- Sliding strip for the right side of a picker's folding arm. As the arm folds, the strip runs in beside a fixed rail and steadies the arm sideways.
- Datum: the arm's lower pivot; z along the arm, x towards its front, y outward.
- Arm: 3 mm steel channel, outer face at y = 60, flat up to x = 44, where its front bend begins. The bend ends at x = 51 and runs up to z = 470. Above that the side stops at x = 44, with a relief cut in to x = 35 from z = 470 to 486. At its front the arm ends at z = 559, round the upper pivot at z = 582.
- A pivot pin's disc covers a radius of 23 mm round z = 550, x = 0.
- Rail: polished stainless steel, 4 mm thick, inner edge at y = 68.5, adjustable by 1 mm. It stands upright, 58 to 62 mm in front of the lower pivot. With the arm folded, which still leaves it leaning 1.2° forward, the rail reaches from 40 to 523 mm above that pivot.
- Motion: dry, up to about 1 m/s, a million times a year. Light side knocks.
- It must be replaceable without taking the arm out.
- 300 a year.

Acetal slides dry on polished steel and spares the rail, so the strip is the part that wears. It is cut from 8 mm sheet, which brings its face to y = 68, 0.5 mm from the rail.

The strip runs from z = 78 to 559, 481 mm, so some of it is beside the rail whenever the arm is nearly folded. The lower part runs in first. With the arm folded, only the lean brings the front edge over the rail, from z = 335 upward, and by no more than 4 mm at the rail's top. It covers x = 33 to 51: clear of the pin's disc, and out to the front of the arm's bend. Above z = 470, where the bend has ended, it stands 7 mm past the arm's side. Its front edge has a notch from z = 355 to 380, and its lower end is stepped.

Three M3 countersunk screws at x = 41 hold it, in the flat part of the arm's side. The countersinks are deep enough to leave the heads 1 mm below the sliding face, so 1 mm can wear away before steel meets steel. M3 x 10 screws then end flush with the arm's inner face. They come out from the side, with the arm in place.

CAD program (CadQuery, mm):

```python
"""Right strip."""

import cadquery as cq

ARM = 550
ARM_Y = 60
ARM_FRONT = 51
STRIP_T, STRIP_X, STRIP_SCREWS = 8, 41, (165, 315, 465)
STRIP_SINK = 2.66  # leaves the screws' heads 1 under the sliding face
THREAD = {3: (0.5, 3.4, 6.5), 4: (0.7, 4.5, 8), 5: (0.8, 5.5, 9.5), 6: (1, 6.6, 11), 8: (1.25, 9, 15), 16: (2, 17.5, 26)}


def make_right_strip():
    """Runs in beside the fixed rail as the arm folds, and steadies the arm there."""
    face = (0, ARM_Y + STRIP_T, 0)
    d = THREAD[3][1]
    return (
        cq.Workplane("XZ", origin=face)
        .polyline([(33, ARM + 9), (ARM_FRONT, ARM + 9), (ARM_FRONT, 380), (41, 380), (41, 355), (ARM_FRONT, 355), (ARM_FRONT, 98), (41, 98), (41, 82), (33, 78)])
        .close()
        .extrude(STRIP_T)
        .copyWorkplane(cq.Workplane("ZX", origin=face))
        .pushPoints([(z, STRIP_X) for z in STRIP_SCREWS])
        .cskHole(d, d + 2 * STRIP_SINK, 90)
    )


result = make_right_strip()
```
